A sprung wheel carrier slides on two upright steel posts of 12 mm diameter. We need the piece on each post that ends its downward travel softly when the robot is lifted or a wheel drops off a sill.

The post stands on a flat plate. At rest the carrier's underside is 45.2 mm above that plate, and it must be stopped after moving down 12 mm. Around the post, the carrier has a 22 mm mouth in which a bearing lies 2 mm deep; the bearing must not be struck. The carrier's face reaches 14 mm from the post's centre on its nearest side.

Lifted, wheel and spring rest on two stops with 69 N together, plus shocks. Indoor use, some dust. 8,000 a year.

A plain sleeve does this, sawn from polyurethane tube without a mould. Its length follows from the travel: 45.2 − 12 = 33.2 mm.

The outside is 28 mm, which reaches just to the carrier's nearest edge. Only the ring between 22 and 28 mm touches the carrier, so the sunk bearing is spared. That ring has 236 mm², and 34.5 N on it gives 0.15 MPa, low enough for the sleeve to keep its length under standing load and still give under a shock.

The bore is 11.7 mm, 0.3 under the post. The sleeve is pushed on and grips by itself, so it can't ride up with the carrier and needs no glue or clip.

The part in build123d (millimetres):

```python
"""Droop stop."""

import math
from build123d import *

DRAFT = 1.5
PLATE_T = 3
BOTTOM_Z = 28
FRAME_Z = BOTTOM_Z + PLATE_T
WHEEL_D = 165
AXLE_Z = WHEEL_D / 2
AXLE_FLATS = 13
WHEEL_TRAVEL = 12
CLAMP_GAP = 0.2
CARRIER_Z = AXLE_Z - AXLE_FLATS / 2 + CLAMP_GAP
GUIDE_D = 12
SLEEVE_D = 28
SLEEVE_BORE = GUIDE_D - 0.3
DROOP_STOP_L = CARRIER_Z - WHEEL_TRAVEL - FRAME_Z
ON = (Align.CENTER, Align.CENTER, Align.MIN)
CUT = Mode.SUBTRACT


def lean(height, angle=DRAFT):
    return abs(height) * math.tan(math.radians(angle))


def rounds(points, d, height, plane=Plane.XY, mode=Mode.ADD, taper=0):
    with BuildSketch(plane) as circles:
        with Locations(*points):
            Circle(d / 2)
    if taper:
        way = plane.z_dir * math.copysign(1, height)
        add([Solid.make_cone(d / 2, d / 2 - lean(height, taper), abs(height), Plane(f.center(), z_dir=way)) for f in circles.sketch.faces()], mode=mode)
    else:
        extrude(circles.sketch, height, mode=mode)


def holes(points, d, depth, plane=Plane.XY, taper=0):
    rounds(points, d, depth, plane, CUT, taper)


outer = SLEEVE_D
inner = SLEEVE_BORE
length = DROOP_STOP_L

with BuildPart() as piece:
    Cylinder(outer / 2, length, align=ON)
    holes([(0, 0)], inner, length)

result = piece.part
```
